Two folding propeller blades sit on a drone's hub, each on an upright 8 mm shoulder screw, 80 mm apart. Below the blade roots is the hub's rocker. The part wanted closes the joint above them, so that the screws are held at both ends.

- Each blade pulls outward with 6.7 kN at top speed, shared equally by rocker and this part.
- It lies on a nylon friction washer over each root, 24 mm across.
- The shoulders end 4.1 mm above those washers. An M6 thread continues, with a disc spring (18 mm) and a lock nut that press this part down with 300 N.
- The blades are turned by hand between flights.
- Rain and grit.
- 800 a year.

Half of 6.7 kN goes through this part from one screw to the other, so it is a tie bar: 3.35 kN in tension. A flat strip with two holes does that with nothing to bend.

Thickness comes from the shoulders. They end 4.1 mm up, and the springs must press on the plate, not on the screws, so it has to be thicker than that: 5 mm. The width is the washers' 24 mm with full round ends, which backs them all over. Beside a hole 16 x 5 mm of metal remain, at 42 MPa; the hole's wall bears 102 MPa over the 4.1 mm that the shoulder reaches. 7075 takes both with a wide margin.

The outline is laser-cut from sheet. The holes are reamed to 8.03, because play there would let the blades shift against each other and shake the hub.

The part in build123d (millimetres):

```python
"""Hub plate."""

from typing import NamedTuple
from build123d import *

PITCH = {3: 0.5, 4: 0.7, 5: 0.8, 6: 1, 8: 1.25, 12: 1.5}
CLEAR = {3: 3.4, 4: 4.5, 5: 5.5, 6: 6.6, 8: 9}  # ISO 273, medium
Z = Vector(0, 0, 1)
UP = (Align.CENTER, Align.CENTER, Align.MIN)
BLADE_PIVOT = 40
BLADE_PIN = 8
WASHER_D = 24
HUB_PLATE_T = 5


class Holes(NamedTuple):
    """Holes of one kind: drill, tap, ream, flat (a counterbore) or sink (countersunk, for a screw of size d)."""

    kind: str
    d: float
    depth: float
    along: Vector
    at: list
    blind: bool = False

    @property
    def drilled(self):
        return self.depth + (2.5 * PITCH[self.d] if self.kind == "tap" and self.blind else 0)


def cut_holes(*sets):
    for holes in sets:
        with Locations(*[Plane(at, z_dir=holes.along) for at in holes.at]):
            if holes.kind == "sink":
                Cone(1.12 * holes.d, holes.d / 2, 0.62 * holes.d, align=UP, mode=Mode.SUBTRACT)
            if holes.kind == "ream":
                Cone(holes.d / 2 + 0.3, holes.d / 2 - 0.2, 0.5, align=UP, mode=Mode.SUBTRACT)
            if holes.drilled > holes.depth:
                Cylinder((holes.d - PITCH[holes.d]) / 2, holes.drilled, align=UP, mode=Mode.SUBTRACT)
            Cylinder((CLEAR[holes.d] if holes.kind == "sink" else holes.d) / 2, holes.depth, align=UP, mode=Mode.SUBTRACT)


def span(half):
    return -half, half


HUB_PLATE_HOLES = Holes("ream", BLADE_PIN + 0.03, HUB_PLATE_T, -Z, [(x, 0, HUB_PLATE_T) for x in span(BLADE_PIVOT)])

with BuildPart() as plate:
    with BuildSketch():
        SlotCenterToCenter(2 * BLADE_PIVOT, WASHER_D)
    extrude(amount=HUB_PLATE_T)
    cut_holes(HUB_PLATE_HOLES)

result = plate.part
```
